In a robot's elbow a small motor drives a toothed belt. This part holds the motor and lets a fitter tension the belt. Datum: the motor's shaft, x along the belt, heights from the elbow's machined floor.

1. Motor: 60 mm square, hanging below the floor. It has a 50 mm pilot and four clearance holes for M5 on a 70 mm circle, at 45°. Its flange is 7 mm thick and is screwed from the motor's side.
2. The floor has an opening for it, 68 mm in x by 64 mm, and M5 threads at (±11, ±40).
3. The floor lies in a recess of 54 mm radius round the shaft.
4. The belt's pulley starts 14 mm above the floor. Screw heads must pass under it.
5. Adjustment: 2 mm each way along x.
6. Belt pull about 100 N from the drive, plus tension.
7. 120 a year.

The load is small, so the room decides the shape. A flat plate of 5 mm S235 with M5 heads on top stands 10 mm high, 4 mm below the pulley. Five millimetres also give the motor's M5 screws one diameter of thread, so they go straight into tapped holes and need no nuts.

The outline is 70 × 96 mm. Across the belt it overlaps the 64 mm opening by 16 mm on each side, and that is where it bears. Its corners are rounded to 20 mm. They reach 51.8 mm from the shaft, and less than 53 mm when the plate is pushed to the end of its slots, inside the 54 mm recess.

Four slots of 5.5 mm, with 4 mm of travel, give the 2 mm each way. The central hole is 50.2 mm and centres the motor by its pilot. The laser cuts outline, slots and pilot hole; the threaded holes are drilled and tapped.

The model, in CadQuery:

```python
"""J4 motor plate."""

import cadquery as cq

MOTORS = {"2 kW": (130, 195, 110, 145, 8, 22, 50, 12), "1 kW": (100, 150, 95, 115, 6, 19, 45, 10), "400 W": (60, 135, 50, 70, 5, 14, 30, 7), "200 W": (60, 108, 50, 70, 4, 11, 25, 7)}
J4_PLATE_T = 5
CLEAR = {3: 3.4, 4: 4.5, 5: 5.5, 6: 6.6, 8: 9, 10: 11, 12: 13.5, 16: 17.5}

J4_PLATE_SCREWS = (22, 80)

size = "400 W"
thickness = J4_PLATE_T
screws = J4_PLATE_SCREWS
m = 5
travel = 4

plate = (
    cq.Workplane("XY")
    .box(70, 96, thickness, centered=(True, True, False))
    .edges("|Z")
    .fillet(20)
    .faces(">Z")
    .workplane(origin=(0, 0, 0))
    .hole(MOTORS[size][2] + 0.2)
    .polarArray(MOTORS[size][3] / 2, 45, 360, 4)
    .hole(MOTORS[size][4])  # tapped
    .rarray(*screws, 2, 2)
    .slot2D(travel + CLEAR[m], CLEAR[m])
    .cutThruAll()
)

result = plate
```
